This is a palletizing robot's lower arm, 200 a year, for dusty halls. Datum: shoulder axis and the arm's mid-plane; x to the elbow, y back, z to the near side.

- A reducer's output seats at z −114: pilot 245, twelve M16 on radius 104, 7,500 N m peak.
- Opposite, a 120 × 38 bearing enters from z +77.
- At x 1,100, two 60 × 95 × 23 taper bearings, inside a fork 162 wide.
- Buffers are struck at z −137, radius 212, by faces along 121.5° and 147.5°; and at z +36 by the plane x = 14 (at y −141) and a face along 30° (radius 205). Up to 135 kN.
- A balancer's 30 mm pin at (955, 6).
- A 20 mm bundle of leads enters by the hub and leaves near the elbow.

Swinging the robot twists the arm by 4,000 N m. Weight costs payload.

Twist and weight together call for a closed box, and hub, stops and head all grow out of it. A ductile iron sand casting makes that in one piece, and iron bears the blows on the stops.

The box is 154 mm wide, 4 mm clear of the fork on each side, and about 250 mm deep at mid-length. Its sides are 10 mm. As a closed tube it would see 4,000 N m / (2 × 33,000 mm² × 10 mm) = 6 MPa.

It isn't quite closed. Seven windows, 88 mm wide, support and clear the core, save weight and let the leads out at the top. Their corners carry several times that stress, so the windowed front wall is 20 mm thick and thins again near the top window.

The hub is 320 mm across with a 30 mm web under the reducer's screws. A solid tooth on it, widening toward its root, has the two outer striking faces. The lips of the box's open mouth form the other two.

CAD program (CadQuery, mm):

```python
"""Lower arm."""

import math
import cadquery as cq

ARM_LENGTH, ARM_ANGLE = 1100, 118.5
DRAFT, STOCK, LEAD = 1, 3, 1
BEVEL = STOCK + LEAD  # a cast pad's rim slopes through its stock, so that facing leaves it blunt
CLEAR_M12 = 13.5
SLIDE, SNUG, FLOAT = 0.04, 0.01, 1  # play of a pilot; of an outer ring that must slide (H7); along a bearing that doesn't locate
SEAT_FIT = 0.04
CLAMP_HOLE = 10  # the mill holds large castings through these
ZERO_D = 10
CLOCK_D, CLOCK_L, CLOCK_OUT = 10, 24, 6  # a dowel clocks each reducer's output
GREASE_M, GREASE_PITCH, GREASE_TAPPED, GREASE_LINK_D = 10, 1, 9, 6  # grease goes in on one side of each reducer and out on the other


def step(point, length, angle):
    """The place at that distance and angle from a point."""
    return point[0] + length * math.cos(math.radians(angle)), point[1] + length * math.sin(math.radians(angle))


def circle_of(radius, angles, centre=(0, 0)):
    return [step(centre, radius, a) for a in angles]


def evenly(count, first=0):
    return [first + 360 * k / count for k in range(count)]


ROUND = "round"  # marks a corner of an outline that is a circle about its point
GEAR_OUT_D, GEAR_SCREW_R, GEAR_SCREW_ANGLES, GEAR_CLOCK = 245, 104, (-24, -8, 8, 24), (76, 180)  # cycloidal reducer, RV-320E class
CIRCLIP_T, CIRCLIP_GROOVE = 3, 98.5
CIRCLIP_SLOT = CIRCLIP_T + 0.15
ELBOW_BEARING_OD, ELBOW_BEARING_WIDTH = 95, 23  # taper roller bearing 32012, 60 x 95 x 23
BEARING_IN = 12
EYE_BEARING_BORE = 30  # sealed spherical roller bearing BS2-2206-2RS, 30 x 62 x 25
SUPPORT_BEARING_OD, SUPPORT_BEARING_WIDTH = 120, 38  # sealed spherical roller bearing BS2-2213-2RS C4, 65 x 120 x 38
ARM_FORWARD_FACE, ARM_BACK_FACE = 121.5, 147.5
STRETCH_OFF = 14  # the lips of the arm's mouth strike the elbow's two buffers
FOLD_FACE = 30
ARM_ZERO_R, ARM_ZERO_ANGLE = 200, 72
SPOT = 2  # depth of a spot face
HUB_GREASE_R, HUB_GREASE_Z = 76, 99  # the outlet leads from the dish of each hub to its rim
ARM_HALF, ARM_WALL, ARM_EDGE = 77, 10, 8
ARM_SHANK = [(700, -174, 700), (1040, -78, 150), (ARM_LENGTH, 0, 86, ROUND), (1040, 102, 200), (300, 62, 400)]
ARM_FOOT_R, ARM_FRONT = 90, ARM_SHANK[0][1]  # the lips of its mouth are the faces that strike the elbow's buffers
ARM_OUTLINE = [(0, 0, ARM_FOOT_R, ROUND), (STRETCH_OFF, -ARM_FOOT_R, 5), (STRETCH_OFF, ARM_FRONT, 10), *ARM_SHANK, (236, 77, 12), *[(*step((0, 0), r, FOLD_FACE), 10) for r in (250, 150)]]
ARM_THICKER, ARM_RUNOUT = 9, (955, -102, 300)  # the windowed front wall is twisted by the waist, so it is thicker on the inside; that runs out short of the top window
ARM_CORE = [*[(x, y + ARM_THICKER, r) for x, y, r in ((29, ARM_FRONT, 20), ARM_SHANK[0])], ARM_RUNOUT, *ARM_SHANK[1:], (215, 82, 40), (29, 48, 20)]  # the hollow lies a wall inside this
ARM_MOUTH = [(-120, -96, 5), (46, -96, 5), (158, 54, 5), (120, 120, 5), (-120, 120, 5)]
ARM_DOG_R, ARM_DOG_END, DOG_ROOT = (173, 240), 170, 18  # it reaches out past the hub's face to its buffers, and widens by so many degrees to the hub
ARM_WINDOWS, ARM_WINDOW_W = [(54, 174), (242, 362), (430, 550), (618, 738), (798, 866), (918, 972), (1030, 1084)], 88
ARM_DISC_R, ARM_DISC_IN, HUB_R, HUB_FACE, HUB_RECESS, HUB_WEB, HUB_TUBE_R = 166, 57, 160, 120, 6, 30, 66
ARM_HEAD_R, ARM_BOSS, ARM_BOSS_R, ARM_BOSS_FACE, CROSS_TUBE_R = 58, (955, 6), 52, 83, 28
ARM_SCREW = (200, -70)
ARM_CLAMPS = [(125, -130), (190, 45), (1030, 60)]
SUPPORT_Z = ARM_HALF - SUPPORT_BEARING_WIDTH  # the inner end of the support bearing; its bore goes FLOAT deeper
PIN_DEPTH = 25
PIN_CAP_PILOT = 2
CLIP_D = 19
CLIP_REACH = 9
CLIP_SCREW_X = CLIP_D / 2 + CLIP_REACH
ARM_CLIPS = (480, 680)
ARM_WINDOW_R = 12


def common_tangent(a, b):
    """Where a line leaves circle a and meets circle b; a radius is positive where the outline turns left."""
    reach, way = math.dist(a[:2], b[:2]), math.atan2(b[1] - a[1], b[0] - a[0])
    way -= math.asin((b[2] - a[2]) / reach)
    return [(c[0] + c[2] * math.sin(way), c[1] - c[2] * math.cos(way)) for c in (a, b)], way


def arcs_of(corners, inset=0):
    """Centre and radius of each arc of an outline. Corners run anticlockwise: (x, y, fillet), or (x, y, radius, ROUND)."""
    posts = [(c[0], c[1], c[2] if ROUND in c else 0) for c in corners]
    ways = [common_tangent(a, b)[1] for a, b in zip(posts, posts[1:] + posts[:1])]
    arcs = []
    for k, corner in enumerate(corners):
        x, y, r = corner[:3]
        if ROUND not in corner:
            turn = (ways[k] - ways[k - 1] + math.pi) % math.tau - math.pi
            r = math.copysign(max(r, inset + 2) if turn > 0 else r, turn)
            x, y = step((x, y), r / math.cos(turn / 2), math.degrees(ways[k - 1] + turn / 2) + 90)
        arcs.append((x, y, r - inset))
    return arcs


def path_of(corners, inset=0):
    """For each arc of an outline: its start, middle and end. Straight lines join them."""
    arcs = arcs_of(corners, inset)
    lines = [common_tangent(a, b) for a, b in zip(arcs, arcs[1:] + arcs[:1])]
    path = []
    for k, (x, y, r) in enumerate(arcs):
        (_, start), before = lines[k - 1]
        (end, _), after = lines[k]
        turn = (after - before) % math.tau if r > 0 else -((before - after) % math.tau)
        path.append((start, step((x, y), r, math.degrees(before + turn / 2) - 90), end))
    return path


def outline(corners, inset=0):
    """A closed wire of straight lines and tangent arcs."""
    path = path_of(corners, inset)
    sketch = cq.Workplane("XY").moveTo(*path[0][0])
    for (_, middle, end), following in zip(path, path[1:] + path[:1]):
        sketch = sketch.threePointArc(middle, end).lineTo(*following[0])
    return sketch.close()


def slab(corners, low, high, inset=0):
    """A straight prism of that outline."""
    return outline(corners, inset).extrude(high - low).translate((0, 0, low))


def turned(*profile):
    """A body of revolution about z from corners (radius, z), or (radius, z, fillet)."""
    section = cq.Workplane("XZ").moveTo(*profile[0][:2])
    for before, corner, after in zip(profile, profile[1:], profile[2:] + profile[:1]):
        if len(corner) == 2:
            section = section.lineTo(*corner)
            continue
        point, size = cq.Vector(*corner[:2]), corner[2]
        back = (cq.Vector(*before[:2]) - point).normalized()
        on = (cq.Vector(*after[:2]) - point).normalized()
        half = back.getAngle(on) / 2
        start, end = point + back * (size / math.tan(half)), point + on * (size / math.tan(half))
        middle = point + (back + on).normalized() * (size / math.sin(half) - size)
        section = section.lineTo(start.x, start.y).threePointArc((middle.x, middle.y), (end.x, end.y))
    return section.close().revolve(360, (0, 0, 0), (0, 1, 0))


def discs(d, low, high, points=((0, 0),)):
    """Plain cylinders between two heights."""
    return cq.Workplane("XY", origin=(0, 0, low)).pushPoints(list(points)).circle(d / 2).extrude(high - low)


def boss(radius, z0, z1, edge=0, foot=0, bevel=0):
    """A round cast boss that narrows toward z1; edge rounds its rim or bevel slopes it, and foot is the fillet at its root."""
    way, top = math.copysign(1, z1 - z0), radius - abs(z1 - z0) * math.tan(math.radians(DRAFT))
    root = [(radius + foot, z0 - way), (radius + foot, z0), (radius, z0, foot)] if foot else [(radius, z0)]
    rim = [(top, z1 - way * bevel), (top - bevel, z1)] if bevel else [(top, z1, edge) if edge else (top, z1)]
    return turned((0, root[0][1]), *root, *rim, (0, z1))


def bored(*steps):
    """What a cutter takes for a stepped bore down from z = 0: (diameter, depth), widest first, with a lead-in chamfer."""
    mouth, profile, z = steps[0][0] / 2, [], -LEAD
    for d, depth in steps:
        profile += [(d / 2, z), (d / 2, -depth)]
        z = -depth
    return turned((0, 0.01), (mouth + LEAD, 0.01), (mouth + LEAD, 0), *profile, (0, z))


def point_of(d):
    """The height of a drill's point of 118 degrees."""
    return d / 2 / math.tan(math.radians(59))


def drilled(d, depth):
    return turned((0, 1), (d / 2, 1), (d / 2, -depth), (0, -depth - point_of(d)))


def on_face(tool, z, point=(0, 0), side=1):
    """That tool on the face at z that looks up (side 1) or down (side -1); holes go in from there."""
    if side < 0:
        tool = tool.rotate((0, 0, 0), (1, 0, 0), 180)
    return tool.translate((*point, z))


def grease_way(length):
    """A drilled passage down from z = 0, tapped at its mouth."""
    mouth, way = GREASE_M / 2, (GREASE_M - GREASE_PITCH) / 2
    return turned((0, 3), (mouth, 3), (mouth, -GREASE_TAPPED), (way, -GREASE_TAPPED), (way, -length), (0, -length - point_of(2 * way)))


def clip_on_wall(a, b, x, wall):
    """A cable clip's place inside the wall from corner a to corner b of an outline: y along the wall, z into the hollow."""
    way = cq.Vector(b[0] - a[0], b[1] - a[1]).normalized()
    inward = cq.Vector(-way.y, way.x)
    foot = cq.Vector(*a[:2]) + way * ((x - a[0]) / way.x) + inward * wall
    return cq.Plane(origin=foot, xDir=(0, 0, 1), normal=inward)


SUPPORT_SEAT = ((SUPPORT_BEARING_OD + SNUG, SUPPORT_BEARING_WIDTH + FLOAT), (SUPPORT_BEARING_OD - 8, SUPPORT_BEARING_WIDTH + 3))
SUPPORT_BOSS_D, HUB_DISH_R, HUB_DISH_DEPTH = 156, 88, 4
HUB_FLOOR = HUB_FACE - HUB_RECESS
WEB_Z = HUB_WEB - HUB_FLOOR


def arm_dog():
    """The solid tooth on the hub, whose flanks strike the two buffers at z -137."""
    (root, tip), first, last = ARM_DOG_R, ARM_FORWARD_FACE, ARM_BACK_FACE
    corners = [(HUB_R - 16, first - DOG_ROOT, 4), (root - 4, first, 14), (tip, first, 6), (tip + 1, (first + last) / 2, 100), (tip, last, 6), (root - 4, last, 14), (HUB_R - 16, last + DOG_ROOT, 4)]
    return (
        outline([(*step((0, 0), r, angle), edge) for r, angle, edge in corners])
        .extrude(ARM_DOG_END - ARM_DISC_IN, taper=DRAFT)
        .mirror("XY")
        .translate((0, 0, -ARM_DISC_IN))
        .cut(boss(root + 1, -ARM_DOG_END - 1, -HUB_FACE + 1, edge=4))
        .cut(discs(2 * HUB_R - 30, -ARM_DOG_END, 0))
    )


def lower_arm_body():
    body = (
        outline(ARM_OUTLINE)
        .extrude(ARM_HALF, taper=DRAFT)
        .faces(">Z").edges().fillet(ARM_EDGE)
        .mirror("XY", union=True)
        .union(boss(ARM_DISC_R, -ARM_DISC_IN, -ARM_HALF - 2, edge=5))
        .union(boss(HUB_R, -ARM_HALF, -HUB_FACE))
        .union(arm_dog())
    )
    for side in (-1, 1):
        pad = boss(ARM_BOSS_R, side * ARM_HALF, side * (ARM_BOSS_FACE + STOCK), foot=4, bevel=BEVEL)
        body = body.union(pad.translate((*ARM_BOSS, 0)))
    return body


def lower_arm_room():
    inside = ARM_HALF - ARM_WALL
    room = (
        slab(ARM_CORE, -inside, inside, inset=ARM_WALL + 1)
        .faces("|Z").edges().fillet(6)
        .union(slab(ARM_MOUTH, -ARM_DISC_IN, inside - 4))
        .union(turned((0, 1 - ARM_DISC_IN), (HUB_R - 30, 1 - ARM_DISC_IN), (HUB_R - 32, WEB_Z, 6), (0, WEB_Z)))
    )
    for x0, x1 in ARM_WINDOWS:
        window = cq.Workplane("XZ", origin=((x0 + x1) / 2, -30, 0)).rect(x1 - x0, ARM_WINDOW_W).extrude(200)
        room = room.union(window.edges("|Y").fillet(ARM_WINDOW_R))
    return (
        room
        .cut(turned((0, -100), (HUB_TUBE_R, -100), (HUB_TUBE_R, SUPPORT_Z - 24), (SUPPORT_BOSS_D / 2, SUPPORT_Z - 12), (SUPPORT_BOSS_D / 2, 100), (0, 100)))
        .cut(discs(2 * ARM_HEAD_R, -100, 100, [(ARM_LENGTH, 0)]))
        .cut(discs(2 * CROSS_TUBE_R, -100, 100, [ARM_BOSS]))
        .cut(discs(36, inside - 12, 100, [ARM_SCREW]))
    )


arm = lower_arm_body().cut(lower_arm_room())

# The hub: its cored hole, the support bearing's seat, the reducer's seat and the dish inside its screws
way = HUB_TUBE_R - 13
arm = (
    arm
    .cut(turned((0, WEB_Z), (way, WEB_Z, 10), (way, ARM_HALF + 4), (0, ARM_HALF + 4)))
    .cut(on_face(bored(*SUPPORT_SEAT), ARM_HALF))
    .cut(on_face(bored((GEAR_OUT_D + SLIDE, HUB_RECESS)), -HUB_FACE, side=-1))
    .cut(turned((0, -HUB_FLOOR - STOCK), (HUB_DISH_R, -HUB_FLOOR - STOCK), (HUB_DISH_R - 3, HUB_DISH_DEPTH - HUB_FLOOR, 4), (0, HUB_DISH_DEPTH - HUB_FLOOR)))
)

# Three groups of screws, between the crankshafts
carrier_screws = circle_of(GEAR_SCREW_R, [group + a for group in evenly(3, 60) for a in GEAR_SCREW_ANGLES])
arm = arm.cut(discs(16, -HUB_FLOOR - 1, WEB_Z + 1, carrier_screws))

# The hub's dowel and its grease outlet
outlet = grease_way(HUB_R - HUB_GREASE_R + 2).rotate((0, 0, 0), (0, 1, 0), 90).translate((HUB_R, 0, -HUB_GREASE_Z))
arm = (
    arm
    .cut(discs(CLOCK_D, -HUB_FLOOR - 1, -HUB_FLOOR + CLOCK_L - CLOCK_OUT, [step((0, 0), *GEAR_CLOCK)]))
    .cut(on_face(drilled(GREASE_LINK_D, HUB_FLOOR - HUB_GREASE_Z), -HUB_FLOOR, (HUB_GREASE_R, 0), -1))
    .cut(outlet)
)

# The arm's zeroing hole
arm = arm.cut(discs(ZERO_D, -ARM_HALF - 1, -ARM_HALF + ARM_WALL + 1, [step((0, 0), ARM_ZERO_R, ARM_ZERO_ANGLE - ARM_ANGLE)]))

# A pair of taper roller bearings, back to back in one bore; their cups stand on circlips
groove_z = -BEARING_IN - ELBOW_BEARING_WIDTH - CIRCLIP_T
for side in (-1, 1):
    for tool in (bored((ELBOW_BEARING_OD - SEAT_FIT, ARM_HALF + 1)), discs(CIRCLIP_GROOVE, groove_z, groove_z + CIRCLIP_SLOT)):
        arm = arm.cut(on_face(tool, side * ARM_HALF, (ARM_LENGTH, 0), side))

# The stock that is milled off the round pads, and the pin's bore through them
for side in (-1, 1):
    arm = arm.cut(on_face(discs(2 * ARM_BOSS_R + 6, 0, 2 * STOCK), side * ARM_BOSS_FACE, ARM_BOSS, side))
arm = (
    arm
    .cut(on_face(bored((EYE_BEARING_BORE, PIN_DEPTH + 1), (CLEAR_M12, 2 * ARM_BOSS_FACE + 1)), -ARM_BOSS_FACE, ARM_BOSS, -1))
    .cut(on_face(bored((EYE_BEARING_BORE, PIN_CAP_PILOT + 1)), ARM_BOSS_FACE, ARM_BOSS))
)

# The spot-faced screw hole
arm = (
    arm
    .cut(discs(30, ARM_HALF - SPOT, ARM_HALF + 1, [ARM_SCREW]))
    .cut(discs(16, ARM_HALF - 24, ARM_HALF, [ARM_SCREW]))
)

# The cable clips' screws
for x in ARM_CLIPS:
    place = clip_on_wall(*ARM_SHANK[-2:], x, ARM_WALL + 1)
    arm = arm.cut(cq.Workplane(place).workplane(offset=-ARM_WALL - 2).center(CLIP_SCREW_X, 0).circle(3).extrude(ARM_WALL + 3))

arm = arm.cut(discs(CLAMP_HOLE, -ARM_BOSS_FACE, ARM_BOSS_FACE, ARM_CLAMPS))

result = arm
```
